The right wing of our drone has very thin skins, and your part fills the inner bay and keeps them from buckling. One per aircraft, 300 a year.

Datum: the root's trailing edge; x outboard, y aft, z up, in mm. The bay runs from x 63 to 363 between two ribs. The section is Clark Y, its chord falling from 297 to 273.

The part is lowered over a 26.4 tube at y −208, z 8; an 18 tube at y −166, z 6.5; and wires in a way 34 × 15 at y −126. The outboard rib has a socket that reaches 24 into the bay, from y −224 to −155. A sensor frame, 70 × 42, stands at x 252, y −96. A 12 pin reaches 2 into the bay at y −88, z 7.

The skins carry about 5 N/mm in compression at 2.5 g and may reach 60 °C. Every gram counts.

Support over a wide area at little weight means foam: rigid PVC of 40 kg/m³, bonded to both skins. It is routed from a block in two set-ups, because the top is curved and the slots open below.

The core fills the section from 4.5 % to 92 % of the chord, less a glue line. Its underside is flat apart from the nose.

Three slots open downward: 26.6 mm and 18.2 mm for the tubes, which are bonded in them, and 34 mm for the wires. The core can then be lowered over them. I cut no room for the pin's end, which presses 2 mm into the foam. One notch clears the rib's socket, and a 74 × 46 mm window clears the sensor's frame.

Where nothing else is in the way I cut square cells of 34 mm, with webs of at least 5.5 mm. I estimate that the skin over one buckles at 12 N/mm, still to be tested.

CAD program (CadQuery, mm):

```python
"""Right inner core.

The root's trailing edge is at x = -132, y = 0, z = 0, and outboard is -x. The core is drawn level on its flat underside: turned nose up by 2.1 degrees about the trailing edge.
"""

import math
import cadquery as cq

BOND = 0.1  # glue line
PLY = 3
FAR = 400  # a cut that goes right through
PANEL_SKIN = 0.7
CHORD_POINTS = (0, 0.0125, 0.05, 0.1, 0.2, 0.3, 0.45, 0.6, 0.8, 1)
CLARK_Y = ((0, 1.9, 4.3, 6.1, 8.2, 8.9, 8.7, 7.4, 4.3, 0), (0, 1.5, 2.5, 2.9, 2.9, 2.6, 2.05, 1.49, 0.74, 0))  # percent of the chord, above and below
WING_ROOT = 132
WING_INCIDENCE = 2.1
WING_STATIONS = ((WING_ROOT, -302, 0), (1075, -226, 0))  # x, leading edge, trailing edge
BOOM_X = 503
COVER_THICK = 1
COMPASS_AT = (384, -96)
COMPASS_COVER = (64, 36)
JOINER_AT = (-208, 8)
SLEEVE_D = 26.4
SLEEVE_SOCKET = 24
SPAR_AT = (-166, 6.5)
SPAR_D = 18
WIRE_WAY = (-126, 7.5, 34, 15)
WING_RIB, HARD_RIB = 190, 16  # the first is two plies thick
CORE_SPAN = (WING_RIB + 1.5 * PLY + 2 * BOND, BOOM_X - HARD_RIB / 2 - BOND)
SOCKET_BLOCK = (JOINER_AT[0] - SLEEVE_D / 2 - 3, SPAR_AT[0] + SPAR_D / 2 + 2)
CORE_SHARES, CORE_FOOT, CORE_CORNER, SLOT_RADIUS = (0.045, 0.3, 0.92), 0.15, 5, 8  # of the chord: a foam core's nose, the start of its flat underside, its back
CELL, CELL_WEB = 34, 6


def between(rows, at):
    """The row at a station, straight between its neighbours."""
    first, last = rows
    share = (at - first[0]) / (last[0] - first[0])
    return tuple(a + (b - a) * share for a, b in zip(first, last))


def unit_flank(foil, side):
    """One side of an aerofoil of chord 1 in the XY plane; the parameter is the root of the distance from its nose."""
    points = [(u, side * h / 100) for u, h in zip(CHORD_POINTS, foil[side < 0])]
    rows = [(-(x**0.5), x, -y) for x, y in points[:0:-1]] + [(x**0.5, x, y) for x, y in points]
    return cq.Edge.makeSpline([cq.Vector(x, y, 0) for _, x, y in rows], parameters=[row[0] for row in rows])


FLANKS = {side: unit_flank(CLARK_Y, side) for side in (1, -1)}


def flank_point(station, side, share, grow=0):
    """The point at a share of the chord on the section's upper or lower side, moved out by grow."""
    x, front, back = station
    point = FLANKS[side].positionAt(share**0.5, mode="parameter")
    way = FLANKS[side].tangentAt(share**0.5, mode="parameter")
    out = cq.Vector(0, -side * way.y, side * way.x)
    return cq.Vector(x, front + point.x * (back - front), point.y * (back - front)) + out * grow


def flank_height(side, x, y, grow=0):
    """z of the wing's upper or lower side over a point of the plan."""
    station = between(WING_STATIONS, x)
    return flank_point(station, side, (y - station[1]) / (station[2] - station[1])).z + side * grow


LEVEL = cq.Location(cq.Vector(0, 0, 0), cq.Vector(1, 0, 0), -WING_INCIDENCE)  # turns the wing on to its flat underside


def level(point):
    return cq.Vector(*(LEVEL * cq.Location(point)).toTuple()[0])


COMPASS = cq.Vector(*COMPASS_AT, round(flank_height(-1, *COMPASS_AT, PANEL_SKIN) + COVER_THICK, 1))


def core_section(x):
    """Of a foam core, level on its flat underside: the upper curve and the curve under the nose, each running aft, and the foot of its back."""
    nose, flat, back = CORE_SHARES
    station = between(WING_STATIONS, x)

    def flank(side, end, spans):
        shares = [(nose**0.5 + (end**0.5 - nose**0.5) * k / spans) ** 2 for k in range(spans + 1)]
        return [level(flank_point(station, side, share, -2 * BOND)) for share in shares]

    upper, under = flank(1, back, 12), flank(-1, flat, 4)
    under = [cq.Vector(x, upper[0].y, under[0].z), *under[1:-1], cq.Vector(x, under[-1].y, CORE_FOOT)]
    return (
        cq.Edge.makeSpline(upper, parameters=[float(k) for k in range(13)]),
        cq.Edge.makeSpline(under, parameters=[float(k) for k in range(5)]),
        cq.Vector(x, upper[-1].y, CORE_FOOT),
    )


def core_outline(x):
    upper, under, foot = core_section(x)
    return cq.Wire.assembleEdges([
        upper,
        cq.Edge.makeLine(upper.endPoint(), foot),
        cq.Edge.makeLine(foot, under.endPoint()),
        under,
        cq.Edge.makeLine(under.startPoint(), upper.startPoint()),
    ])


def core_slots():
    """Open toward the lower skin, for the tubes and the wires: y, width, z of the crown, and the radius of the corners there."""
    tubes = [(SPAR_AT, SPAR_D), (JOINER_AT, SLEEVE_D)]
    slots = []
    for (y, z), width, height in (*((at, d + 2 * BOND, d + 2 * BOND) for at, d in tubes), (WIRE_WAY[:2], *WIRE_WAY[2:])):
        centre = level(cq.Vector(0, y, z))
        slots.append((centre.y, width, centre.z + height / 2, width / 2 if width == height else SLOT_RADIUS))
    return slots


def core_rooms():
    """x, y, length and width of the rooms in the core: for the boom rib's socket and the compass."""
    return [
        (CORE_SPAN[1], sum(SOCKET_BLOCK) / 2, 2 * (SLEEVE_SOCKET + 1), SOCKET_BLOCK[1] - SOCKET_BLOCK[0] + 6),
        (COMPASS.x, level(COMPASS).y, COMPASS_COVER[0] + 10, COMPASS_COVER[1] + 10),
    ]


def core_cells():
    """The middles of the cells: a row ahead of the slots and two behind them, wherever they leave a web all round."""
    (start, end), pitch, slots = CORE_SPAN, CELL + CELL_WEB, core_slots()
    count, reach = int((end - start - CELL_WEB) / pitch), CELL / 2 + CELL_WEB
    ahead, behind = math.floor(min(y - width / 2 for y, width, *_ in slots)), round(max(y + width / 2 for y, width, *_ in slots))
    grid = [(round((start + end) / 2) + pitch * (k - (count - 1) / 2), y) for y in (ahead - reach, behind + reach, behind + reach + pitch) for k in range(count)]
    clear = lambda x, y: all(abs(x - u) >= length / 2 + reach or abs(y - v) >= width / 2 + reach for u, v, length, width in core_rooms())
    return [(x, y) for x, y in grid if clear(x, y) and y - reach > core_section(x + reach)[0].startPoint().y]


def wing_core():
    core = cq.Workplane(obj=cq.Solid.makeLoft([core_outline(x) for x in CORE_SPAN], True))
    for y, width, crown, radius in core_slots():
        slot = cq.Workplane("YZ").center(y, crown - 40)
        if width > 2 * radius:
            slot = slot.rect(width, 80).extrude(3 * FAR).edges("|X").fillet(radius)
        else:
            slot = slot.slot2D(80, width, 90).extrude(3 * FAR)
        core = core.cut(slot)
    for x, y, length, width in core_rooms():
        core = core.cut(cq.Workplane().center(x, y).rect(length, width).extrude(FAR, both=True).edges("|Z").fillet(CORE_CORNER))
    cells = cq.Workplane().pushPoints(core_cells()).rect(CELL, CELL).extrude(FAR, both=True).edges("|Z").fillet(CORE_CORNER)
    return core.cut(cells)


result = wing_core().mirror("YZ")
```
